Nine hundred of these small wheels are needed a year, nine for each gearhead in the digits of a prosthetic hand. Each turns on a 1 mm pin at 2.55 mm from the gearhead's axis, between a central wheel of 8 teeth and a fixed ring of 25 teeth with 7.2 mm tip and 8.35 mm root diameter, all at 25° pressure angle; the shop's finest hob is module 0.3. The pins are 0.9 mm long, and the next stage begins 0.1 mm beyond them. In the most loaded stage the centre passes 47 mN m, shared by three wheels. They run in grease, at full load only during a grip.

With module 0.3, a 25-tooth ring and a 2.55 mm orbit, the wheel gets 8 teeth. So few teeth would be undercut at 25° unless shifted by about 0.29 modules; I shift them by 0.28, which all but avoids it. The tip diameter is 3.15 mm and stays 0.05 mm clear of the ring's root.

Each mesh carries 47 / (3 × 1.275) = 12 N, so the pin takes about 25 N. Over the 0.9 mm face that is 27 MPa in the bore, low enough to run steel on steel in grease. A bush would not fit: between bore and tooth root there is only 0.39 mm.

The bore is 1.04 mm, for 0.04 mm of play on the pin, which helps the three wheels to share the load. The face uses the pin's whole length.

The blank is turned, bored and hobbed in 31CrMoV9, then nitrided, so that teeth and bore are both hard without grinding.

The part in FreeCAD (millimetres):

```python
"""Planet."""

import math
import FreeCAD as App
import Part
from FreeCAD import Vector

RUNNING_PLAY = 0.04
PRESSURE = 25
SPUR_MODULE = 0.3
SPUR_TEETH = 8
SPUR_SHIFT, SPUR_BACKLASH = 0.28, 0.05  # in modules, of each wheel
SPUR_D = 3.15
PLANET_W = 0.9
PLANET_PIN = 1
PLANET_BORE = PLANET_PIN + RUNNING_PLAY


def toothed(module, teeth, thicker, *radii):
    """Involute teeth, the first on +x. Each flank is an arc through the last three radii, and runs straight in to the first."""
    pitch = module * teeth / 2
    base = pitch * math.cos(math.radians(PRESSURE))

    def involute(a):
        return math.tan(a) - a

    def half(r):
        return (math.pi * module / 2 + thicker) / (2 * pitch) + involute(math.radians(PRESSURE)) - involute(math.acos(min(base / r, 1)))

    def flank(tooth, side):
        angles = [tooth * 2 * math.pi / teeth + side * half(r) for r in radii]
        return [Vector(r * math.cos(a), r * math.sin(a), 0) for r, a in zip(radii, angles)]

    edges = []
    for k in range(teeth):
        left, right, following = flank(k, -1), flank(k, 1), flank(k + 1, -1)
        edges.append(Part.Arc(*left[-3:]).toShape())
        edges.append(Part.LineSegment(left[-1], right[-1]).toShape())
        edges.append(Part.Arc(*right[:-4:-1]).toShape())
        chain = right[:-2][::-1] + following[:-2]
        edges += [Part.LineSegment(a, b).toShape() for a, b in zip(chain, chain[1:])]
    return Part.Face(Part.Wire(edges))


SHIFTED = 2 * SPUR_SHIFT * math.tan(math.radians(PRESSURE))  # what the shift adds to a tooth, in modules


def spur_section():
    """The teeth of suns and planets."""
    pitch, tip = SPUR_MODULE * SPUR_TEETH / 2, SPUR_D / 2
    root, base = pitch + SPUR_MODULE * (SPUR_SHIFT - 1.25), pitch * math.cos(math.radians(PRESSURE))
    return toothed(SPUR_MODULE, SPUR_TEETH, SPUR_MODULE * (SHIFTED - SPUR_BACKLASH), root, base, (base + tip) / 2, tip)


part = spur_section().extrude(Vector(0, 0, PLANET_W))
part = part.cut(Part.makeCylinder(PLANET_BORE / 2, PLANET_W))

result = part
Part.show(result)
```
